On each side of a lifting carriage, this member joins two columns near their tops and carries one end of the lift shaft. Heights are from the shaft's axis.

- The columns are 100 mm square with 1,000 mm clear between them. The shaft crosses 52 mm in front of the middle.
- A bearing plate, 140 mm wide, hangs from the underside at 93 mm, 29 to 44 mm outboard of the columns' centre line.
- A cross channel 50 mm deep butts against the inner side, its top at 143 mm, and a sheet guard lies on the outer side, both flush with the columns. Two M6 studs, welded to the outer side, hold the guard.
- A 40 mm square stop post meets the underside 100 mm in front of the shaft.

The shaft pulls down with up to 4.5 kN; the channel adds 0.2 kN and 230 N m. Sprocket teeth reach up to 56 mm, and the chain over them up to 60 mm; the carriage's head starts at 208 mm. Forty a year.

The interfaces ask for flat faces on three sides: one above the bearing plate, one against the cross channel and one for the guard. Rectangular S235 tube, 100 × 50 × 3 mm, has them as bought, so the piece only needs sawing to 1,000 mm.

The 100 mm side lies flat and brings both flanks flush with the columns. The 50 mm height matches the cross channel, so the two are level at top and bottom, and the underside stays 37 mm above the sprocket's teeth and 33 mm above the chain. The tube's side is flat over only 38 mm, between corners of 6 mm radius; the channel's 4 mm web lies along the top, against such a corner, and takes a flare weld there.

For strength I take the full 4.7 kN at mid-span and ignore the stiffness of the welded ends. That gives 4,700 × 1,000 / 4 = 1.18 kN m, and half the channel's 230 N m makes it 1.29 kN m. With a section modulus of about 14,400 mm³ the stress is 90 MPa, which S235 carries easily. The tube has no holes, so its closed section also resists the twist from the offset bearing plate.

The model, in CadQuery:

```python
"""Upper tie. z runs along it from its front end, x across its width and y over its height; the origin lies on the tube's own axis, 118 mm above the shaft's."""

import cadquery as cq

TUBE = 100
WALL = 3
COLUMN_Y = 550
TIE_L = 2 * COLUMN_Y - TUBE
w = TUBE
h = 50
wall = WALL
length = TIE_L

bore = (
    cq.Workplane("XY")
    .rect(w - 2 * wall, h - 2 * wall)
    .extrude(length)
    .edges("|Z")
    .fillet(wall)
)

tube = (
    cq.Workplane("XY")
    .rect(w, h)
    .extrude(length)
    .edges("|Z")
    .fillet(2 * wall)
    .cut(bore)
)

result = tube
```
